Design the piece that joins a small gearmotor to the housing of its locking clutch, in the finger drives of a prosthetic hand; 90 are needed a year. Take the gearhead's face and axis as datum. The gearhead, 14 or 16 mm across, has a 6 mm pilot 1 mm long and two M1.6 threads, 3.5 mm deep, at 5.5 mm either side of the axis. The housing starts 3 mm ahead. It is 16 mm wide, reaches from 10.5 mm below the axis to 7 mm above, has a 12 mm bore on the axis, and two M2 threads 5.8 mm either side and 8.2 mm below. A rotating coupling fills 5.7 mm of diameter from 1.2 mm ahead of the face, and 9.1 mm from 3.3 mm on. The motor's axis must match the bore's. Torque reaches 1.2 N m.

The clutch works only if motor and bore share an axis, so the plate locates on both. A reamed 6 mm hole takes the gearhead's pilot, and a ring 11.96 mm across and 1 mm high enters the housing's 12 mm bore. The ring is bored to 9.8 mm, which leaves 0.35 mm round the coupling.

The coupling sweeps 0.3 mm above the plate, over the motor screws. Their heads therefore sink into 3.5 mm counterbores, which cut through the ring and leave 1.2 mm of metal under each head. At 1.2 N m each of these screws carries 1.2 / (2 × 0.0055) = 109 N.

Two 2.2 mm holes take the housing's screws from the motor side. They lie 10 mm from the axis, so a 3.8 mm head just clears the 16 mm gearhead. The outline follows the housing's. Milled 7075-T6 keeps the thin floors strong, and one set-up cuts outline, ring and holes.

The part in CadQuery (millimetres):

```python
"""Motor plate."""

import cadquery as cq

SLIP = 0.02
PILOT_D, SCREW_R = 6, 5.5
FACE_SCREW_SINK = 1.8
FACE_SCREW_WELL_D = 3.5  # DIN 974-1 counterbore for M1.6
HOUSING_W = 16
HOUSING_SOLE = -10.5
HOUSING_TOP = 7
PLATE_T = 3
PLATE_SCREW_AT = (5.8, -8.2)
PLATE_PILOT_L, PLATE_PILOT_BORE = 1, 9.8
RING_D = 12

plate = (
    cq.Workplane("XY", origin=(0, 0, HOUSING_SOLE))
    .box(PLATE_T, HOUSING_W, HOUSING_TOP - HOUSING_SOLE, centered=(False, True, False))
    .edges("|X and >Z")
    .fillet(0.5)
)

ring = (
    cq.Workplane("YZ", origin=(PLATE_T, 0, 0))
    .circle(RING_D / 2 - SLIP)
    .circle(PLATE_PILOT_BORE / 2)
    .extrude(PLATE_PILOT_L)
)
plate = plate.union(ring)

# The pilot bore and two counterbored face screws of a gearhead
rim = cq.Workplane("YZ", origin=(PLATE_T + PLATE_PILOT_L, 0, 0))
plate = (
    plate.copyWorkplane(rim)
    .pushPoints([(0, 0)])
    .hole(PILOT_D)
    .copyWorkplane(rim)
    .pushPoints([(SCREW_R, 0), (-SCREW_R, 0)])
    .cboreHole(1.8, FACE_SCREW_WELL_D, FACE_SCREW_SINK + PLATE_PILOT_L)
    .copyWorkplane(rim)
    .pushPoints([PLATE_SCREW_AT, (-PLATE_SCREW_AT[0], PLATE_SCREW_AT[1])])
    .hole(2.2)
)

result = plate
```
